- Pin on which a two-roller bogie rocks, in the forked end of a stacker's leg.
- Datum: the leg's centre line; the pin lies across it.
- The leg's two prongs reach from 49 to 65 mm on each side. Their bores will be reamed to suit the pin.
- The bogie's two lined bushes have a 20 mm bore and sit between 37 and 48.5 mm on each side.
- Load: 7.4 kN upward, shared by both bushes; slow rocking of 8 degrees each way.
- The pin can only be put in from the left, must not creep out or turn, and must not stand out past the prongs.
- Indoor floor dust; no regular greasing.
- 600 a year.

The lined bushes want a hard, smooth journal, so the pin is cut from ground, hardened 20 mm shaft steel, and its running surface stays as bought. Only the ends are turned.

It is 130 mm long, flush with both prongs. At the right it steps down to 16 mm over the prong's 16 mm thickness. That shoulder stops against the far prong, so the pin finds its place when pushed in from the left. Bending at the step is 3.7 kN x 8 mm / 402 mm³ = 74 MPa.

A groove 6.3 mm wide and 17 mm across lies 57 mm off centre, in the middle of the left prong. An M6 set screw standing in it holds the pin endways and clamps it against turning. Chamfers on the ends and the step lead it through the bushes.

CAD program (OpenSCAD, mm):

```openscad
// Bogie pivot. Its shoulder stops on the far prong, and a set screw stands in its groove.

$fn = 96;

LEG_W = 130;
LEG_SLOT = 98;
PIVOT_GROOVE = [17, 6.3];
AXLE_D = 20;
SPIGOT_D = 16;
PRONG_Y = (LEG_W + LEG_SLOT) / 4;
END_CHAMFER = 1;
SHOULDER_CHAMFER = 0.5;

// (radius, place along the axis)
PIVOT_PROFILE = [
    [0, -LEG_W / 2],
    [SPIGOT_D / 2 - END_CHAMFER, -LEG_W / 2],
    [SPIGOT_D / 2, -LEG_W / 2 + END_CHAMFER],
    [SPIGOT_D / 2, -LEG_SLOT / 2],
    [AXLE_D / 2 - SHOULDER_CHAMFER, -LEG_SLOT / 2],
    [AXLE_D / 2, -LEG_SLOT / 2 + SHOULDER_CHAMFER],
    [AXLE_D / 2, PRONG_Y - PIVOT_GROOVE[1] / 2],
    [PIVOT_GROOVE[0] / 2, PRONG_Y - PIVOT_GROOVE[1] / 2],
    [PIVOT_GROOVE[0] / 2, PRONG_Y + PIVOT_GROOVE[1] / 2],
    [AXLE_D / 2, PRONG_Y + PIVOT_GROOVE[1] / 2],
    [AXLE_D / 2, LEG_W / 2 - END_CHAMFER],
    [AXLE_D / 2 - END_CHAMFER, LEG_W / 2],
    [0, LEG_W / 2]
];

module pivot() {
    rotate_extrude()
        polygon(PIVOT_PROFILE);
}

pivot();
```
